This is the tread of a driven roller that pulls a spraying robot along steel heating pipes, often wet.

- The pipe is 51 mm in diameter. With the robot centred, its centre line lies 32.5 mm from the roller's inner face, give or take 2.5 mm.
- The roller should run at 120 mm diameter on top of the pipe.
- The aluminium rim is 62 mm wide and 114 mm in diameter. A round groove of 47 mm radius, 4 mm deep, runs round it, centred at the same 32.5 mm. It is knurled and primed for bonding.
- Each roller carries 1,000 N and drives with about 230 N, or up to 500 N at the motor's peak.
- The tread must not creep sideways or come off.
- 40 a year.

Bare metal on a wet pipe slips, so the tread is thermoplastic polyurethane, moulded straight on to the primed rim. At 95 Shore A it should yield about 0.5 mm under 1,000 N, an estimate to be tested.

In the wet it can't pass on the whole drive. At a friction of 0.2, a load of 1,000 N gives 200 N of grip, short of the 230 N and far short of the peak, so the roller would spin. On wet pipes the motor's driver must hold the axle, which turns two rollers, below 24 N m.

A flat tread would touch the pipe over a narrow strip. This one has a hollow of 40 mm radius, wider than the pipe's 25.5 mm, so it spreads the contact and still lets the pipe wander 2.5 mm. The tread is 7 mm thick both in the hollow and beside it, because the rim's groove follows the same centre. That groove also locks it sideways.

It stops 4 mm short of both rim edges, where the mould grips and centres the metal. The mould's halves meet in a plane through the axis, so the hollow releases, and the end faces lean 0.5 mm as draft. Outer corners are rounded to 2 mm.

The part in FreeCAD (millimetres):

```python
"""Roller tyre. Leaves both edges of the rim bare; the mould closes on them and centres it."""

import math

import FreeCAD as App
import Part
from FreeCAD import Vector

FLANGE_Y = 327
ROLLER_W = 62
FRONT_TREAD = 120
RAIL_GAUGE = 595
TREAD_T, HOLLOW_R, HOLLOW_DEPTH, TREAD_EDGE, TREAD_DRAFT = 7, 40, 4, 4, 0.5  # polyurethane of 95 Shore A, hollowed to the pipe; a full tank's 1000 N press it in 0.5
FRONT_CORE, HOLLOW_AT = FRONT_TREAD + 2 * (HOLLOW_DEPTH - TREAD_T), Vector(FRONT_TREAD / 2 + HOLLOW_R, 0, RAIL_GAUGE / 2 - FLANGE_Y + ROLLER_W)
ROUND_R = 2


def line(start, end):
    return Part.LineSegment(start, end).toShape()


def arc(centre, radius, start, end):
    """The short arc from start to end."""
    towards = (start - centre) + (end - centre)
    middle = centre + towards * (radius / towards.Length)
    return Part.Arc(start, middle, end).toShape()


rim, top = FRONT_CORE / 2, FRONT_CORE / 2 + TREAD_T

# centres of the roundings, at the drafted sides and at the lips of the hollow
round_x = top - ROUND_R
draft = math.atan2(TREAD_DRAFT, TREAD_T)
side = TREAD_EDGE + (round_x - rim) * math.tan(draft) + ROUND_R / math.cos(draft)
lip = math.sqrt((HOLLOW_R + ROUND_R) ** 2 - (HOLLOW_AT.x - round_x) ** 2)
c1 = Vector(round_x, 0, side)
c2 = Vector(round_x, 0, HOLLOW_AT.z - lip)
c3 = Vector(round_x, 0, HOLLOW_AT.z + lip)
c4 = Vector(round_x, 0, ROLLER_W - side)

# where the roundings meet their neighbours
out = Vector(ROUND_R, 0, 0)
side1 = c1 + Vector(ROUND_R * math.sin(draft), 0, -ROUND_R * math.cos(draft))
side4 = c4 + Vector(ROUND_R * math.sin(draft), 0, ROUND_R * math.cos(draft))
lip2 = c2 + (HOLLOW_AT - c2) * (ROUND_R / (HOLLOW_R + ROUND_R))
lip3 = c3 + (HOLLOW_AT - c3) * (ROUND_R / (HOLLOW_R + ROUND_R))

# the inside follows the hollow, one tread thickness deeper
inner_r = HOLLOW_R + TREAD_T
inner = math.sqrt(inner_r ** 2 - (HOLLOW_AT.x - rim) ** 2)
rim1 = Vector(rim, 0, TREAD_EDGE)
rim2 = Vector(rim, 0, HOLLOW_AT.z - inner)
rim3 = Vector(rim, 0, HOLLOW_AT.z + inner)
rim4 = Vector(rim, 0, ROLLER_W - TREAD_EDGE)

section = Part.Wire([
    line(rim1, side1),
    arc(c1, ROUND_R, side1, c1 + out),
    line(c1 + out, c2 + out),
    arc(c2, ROUND_R, c2 + out, lip2),
    arc(HOLLOW_AT, HOLLOW_R, lip2, lip3),
    arc(c3, ROUND_R, lip3, c3 + out),
    line(c3 + out, c4 + out),
    arc(c4, ROUND_R, c4 + out, side4),
    line(side4, rim4),
    line(rim4, rim3),
    arc(HOLLOW_AT, inner_r, rim3, rim2),
    line(rim2, rim1),
])
band = Part.Face(section).revolve(Vector(0, 0, 0), Vector(0, 0, 1), 360)

result = band
Part.show(result)
```
